Please design the bar that the hand pinches on a small folding handle. It sits between two flat arms whose inner faces are 31 apart.

Datum: the axis of the two fixing screws, one through each arm. These are M2 × 6 countersunk screws and reach 3.2 into the bar. Once they are tight, each arm is tacked to the bar by TIG. The arms are 6.6 wide, centred on that axis, and end 3.5 above it. A second handle folds up against this one, so on that side nothing may reach more than 3.5 from the axis. Gloved fingers pull from below with up to 25 N, and a knock can reach 50 N.

The jig works at 1e-7 mbar: any blind hole must be able to pump out behind its screw. It is washed in alkaline cleaner. Build rate is 40 bars a year.

Milled 304 bar suits 40 a year: a plain block with drilled ends.

It is 31 long to fill the gap and 6 thick, so it stays 3 from the axis on each side and within the arms. The two screws share one axis and hold the bar from turning by friction alone; a 50 N knock at its lower edge, 6.9 from the axis, twists it with 0.35 N·m, which the tacks take. They go under the bar, one at each end: there, 6.9 from the axis, even one alone would bear only 50 N, or 50 MPa on 1 mm² of weld, and no bead stands out toward the second handle, where there is only 0.5 to spare. It is 10 high, from 3.1 above the axis to 6.9 below, which gives the fingers a flat side to pinch. The two top edges have 1.5 chamfers. The two long bottom edges have 0.4 chamfers: left sharp, just where the gloved fingers pull with up to 25 N, they could cut a glove or a finger. The vents' mouths open on the same side, so they are deburred, as a note in the program asks.

Each end has an M2 hole, threaded for 4.5 and drilled to 6.5. The screw stops at 3.2, so air would be shut in behind it. A 1 mm vent rises from the underside into each hole, 5.7 from the end, beyond the screw's tip. Opening it downward keeps the top smooth.

CAD program (OpenSCAD, mm):

```openscad
// Grip.

$fn = 96;

M2 = 2;
M2_CORE = 1.6;
EDGE = 0.4;
ARM_L = 50;
GRIP_L = 31;
GRIP_T = 6;
GRIP_H = 10;
GRIP_CHAMFER = 1.5;
GRIP_SCREW_AT = 46.5;
// vented blind holes; deburr the vents' mouths, where the fingers pull
GRIP_THREAD = 4.5;
GRIP_DRILL = 6.5;
VENT_D = 1;
VENT_AT = 5.7;
GRIP_TOP = ARM_L - GRIP_SCREW_AT - EDGE;
eps = 0.01;

module grip_body() {
    rotate([90, 0, 0])
        linear_extrude(height = GRIP_L, center = true)
            polygon([
                [-GRIP_T / 2, GRIP_TOP - GRIP_H + EDGE],
                [-GRIP_T / 2 + EDGE, GRIP_TOP - GRIP_H],
                [GRIP_T / 2 - EDGE, GRIP_TOP - GRIP_H],
                [GRIP_T / 2, GRIP_TOP - GRIP_H + EDGE],
                [GRIP_T / 2, GRIP_TOP - GRIP_CHAMFER],
                [GRIP_T / 2 - GRIP_CHAMFER, GRIP_TOP],
                [-GRIP_T / 2 + GRIP_CHAMFER, GRIP_TOP],
                [-GRIP_T / 2, GRIP_TOP - GRIP_CHAMFER]
            ]);
}

// Mouth at z = 0, going down
module screw_hole() {
    translate([0, 0, -GRIP_DRILL])
        cylinder(d = M2_CORE, h = GRIP_DRILL);
    translate([0, 0, -GRIP_THREAD])
        cylinder(d = M2, h = GRIP_THREAD + eps);
}

module grip() {
    difference() {
        grip_body();
        for (s = [-1, 1]) {
            translate([0, s * GRIP_L / 2, 0])
                rotate([-90 * s, 0, 0])
                    screw_hole();
            translate([0, s * (GRIP_L / 2 - VENT_AT), -GRIP_H])
                cylinder(d = VENT_D, h = GRIP_H);
        }
    }
}

grip();
```
